Two moving toy birds need a see-through cage that keeps hands out. Datum: top of the deck, on its axis, z up, mm.
- The birds sweep out to radius 44.2 and up to z 57.
- The deck has four notches at 90 degrees, 8.6 wide, cut in to radius 46.5. In each a nub 4 wide reaches radius 47.3, with its catch face underneath at z -4.3 and a ramp above.
- After fitting, a wall surrounds the deck at radius 48.5, narrowing to 47.9 at z -6.5.
- A cap of radius 17 snaps on top by two opposite tabs, 37.5 degrees clockwise of a notch. They are 5 wide, radius 12.3 to 13.2, with barbs to 13.9 that catch 2.4 below the cap's brim.
- Load: 1.7 N hanging; the toy standard's grip pull, 70 to 90 N.
- No tools or loose fasteners to fit it. 200,000 a year.

At this volume a single polypropylene moulding beats welded wire, and it flexes enough to snap on. It has 24 bars with gaps of about 10 mm, tied by three hoops and a closed crown.

The mould decides the bar's section. A core forms the inside. Four slides form the outside up to the top hoop, six bars each, and the fixed half, which draws upward, forms the top of the dome and the crown. The outermost bar stands 37.5 degrees off its slide's direction, so I make the bars rounded diamonds with flanks at 39 degrees, which still leaves draft. The bars lean in 1.1 mm over their straight height, which frees the core.

Four stirrups 8 mm wide and 1 mm thick drop over the nubs and catch by about 0.5 mm. When the deck goes in, the surrounding wall leaves their lower edge only 0.2 mm, so they stay caught. The crown has two slots of 1.8 x 5.3 mm for the tabs, which leave each barb 0.6 mm of hold. The standard's pull is still to be tested.

CAD program (CadQuery, mm):

```python
"""Cage. Here z counts from the ground under the toy: the deck's top, the brief's datum, is at RIM_Z. A stirrup lies on +X."""

import math
import cadquery as cq

DRAFT = 1
RIM_Z = 29.5
LUGS = 4
CAGE_TURN = 45
NUB_W = 4
BARS, BAR_W, BAR_FOOT_R, BAR_TOP_R, DOME_Z, DOME_R = 24, 2.1, 46.6, 45.5, 95.7, 26.5
BAR_FLANK, BAR_RIDGE = 39, 0.65
HOOPS = [(RIM_Z, 32, 48.7), (48.5, 51.4, 48.5), (94.7, 97.5, 47.4)]  # bottom, top, outer radius
HOOP_EDGE = 0.9
CROWN_R, CROWN_Z, CROWN_T, CROWN_TOP, CROWN_RIM = 17.5, 121.1, 1.4, 123.3, 2
CROWN_BOSS_R, CROWN_BOSS_H = 2.7, 1.1
STIRRUP_W, STIRRUP_Z, STIRRUP_R, STIRRUP_T, STIRRUP_BAR = 8, 23, 46.7, 1, 2
CAP_TURN = 7.5
TAB_R = 13.2
TAB_W = 5
TAB_T = 0.9
BARB = 0.7


def lean(length, angle=DRAFT):
    return length * math.tan(math.radians(angle))


def bar_radius(z):
    """The bars lean in, which is the draft of the mould's core."""
    return BAR_FOOT_R + (BAR_TOP_R - BAR_FOOT_R) * (z - RIM_Z) / (DOME_Z - RIM_Z)


def bar_line(start, end):
    """A bar's middle line in the XZ plane, from height start round the dome and in to radius end."""
    tilt = math.atan2(BAR_FOOT_R - BAR_TOP_R, DOME_Z - RIM_Z)
    x, z = BAR_TOP_R - DOME_R * math.cos(tilt), DOME_Z - DOME_R * math.sin(tilt)
    low, mid, top = ((x + DOME_R * math.cos(a), z + DOME_R * math.sin(a)) for a in (tilt, math.pi / 4, math.pi / 2))
    return (
        cq.Workplane("XZ")
        .moveTo(bar_radius(start), start)
        .lineTo(*low)
        .threePointArc(mid, top)
        .lineTo(end, top[1])
        .wire()
    )


def stirrup_inside():
    """Radius and height of a stirrup's inner face, with its lead-in."""
    return [(STIRRUP_R, RIM_Z), (STIRRUP_R + 0.1, STIRRUP_Z + 0.5), (STIRRUP_R + 0.5, STIRRUP_Z)]


# A rounded diamond, whose flanks the core, the slides and, round the dome, the fixed half can leave
ridge = BAR_W / 2 / lean(1, BAR_FLANK)
diamond = (
    cq.Sketch()
    .polygon([
        (-0.04, BAR_W / 2),
        (-ridge - 0.04, 0),
        (-0.04, -BAR_W / 2),
        (ridge - 0.04, 0),
        (-0.04, BAR_W / 2),
    ])
    .vertices("<X or >X")
    .fillet(BAR_RIDGE)
)
foot = RIM_Z + 0.5
slope = bar_radius(1) - bar_radius(0)
bar = (
    cq.Workplane(cq.Plane(origin=(bar_radius(foot), 0, foot), xDir=(1, 0, -slope), normal=(slope, 0, 1)))
    .placeSketch(diamond)
    .sweep(bar_line(foot, CROWN_R - 1))
)

side, gap = STIRRUP_W / 2, (NUB_W + 0.4) / 2
stirrup_front = (
    cq.Workplane("YZ")
    .polyline([
        (-side, STIRRUP_Z),
        (side, STIRRUP_Z),
        (side, RIM_Z),
        (gap, RIM_Z),
        (gap, STIRRUP_Z + STIRRUP_BAR),
        (-gap, STIRRUP_Z + STIRRUP_BAR),
        (-gap, RIM_Z),
        (-side, RIM_Z),
    ])
    .close()
    .extrude(2 * STIRRUP_R)
)
stirrup = (
    cq.Workplane("XZ")
    .polyline(stirrup_inside() + [(STIRRUP_R + STIRRUP_T, STIRRUP_Z), (STIRRUP_R + STIRRUP_T + 0.1, RIM_Z)])
    .close()
    .revolve(360, (0, 0), (0, 1))
    .intersect(stirrup_front)
)

# The crown is closed, with a rim for the cap, a pip where it is gated and a boss under that
floor = CROWN_Z + CROWN_T
boss = [(CROWN_BOSS_R * r, CROWN_Z - CROWN_BOSS_H * z) for r, z in ((0, 1), (0.45, 1), (0.8, 0.6), (1, 0))]
cage = (
    cq.Workplane("XZ")
    .polyline(boss + [
        (CROWN_R, CROWN_Z),
        (CROWN_R, CROWN_TOP),
        (CROWN_R - CROWN_RIM, CROWN_TOP),
        (CROWN_R - CROWN_RIM - 0.3, floor),
        (3, floor),
        (2.2, CROWN_TOP),
        (0, CROWN_TOP),
    ])
    .close()
    .revolve(360, (0, 0), (0, 1))
)
for bottom, top, outer in HOOPS:
    hoop = (
        cq.Sketch()
        .polygon([
            (bar_radius(bottom), bottom),
            (outer, bottom),
            (outer, top),
            (bar_radius(top), top),
            (bar_radius(bottom), bottom),
        ])
        .vertices(">X" if bottom > RIM_Z else ">X and >Y")
        .fillet(HOOP_EDGE)
    )
    cage = cage.union(cq.Workplane("XZ").placeSketch(hoop).revolve(360, (0, 0), (0, 1)))

bars = cq.Workplane("XY").polarArray(0, 180 / BARS, 360, BARS).eachpoint(lambda loc: bar.val().moved(loc))
stirrups = cq.Workplane("XY").polarArray(0, 0, 360, LUGS).eachpoint(lambda loc: stirrup.val().moved(loc))
slots = (
    cq.Workplane("XY", origin=(0, 0, CROWN_Z))
    .polarArray(TAB_R - (TAB_T + BARB) / 2, CAP_TURN - CAGE_TURN, 360, 2)
    .rect(TAB_T + BARB + 0.2, TAB_W + 0.3)
    .extrude(CROWN_T)
)

result = cage.union(bars).union(stirrups).cut(slots)
```
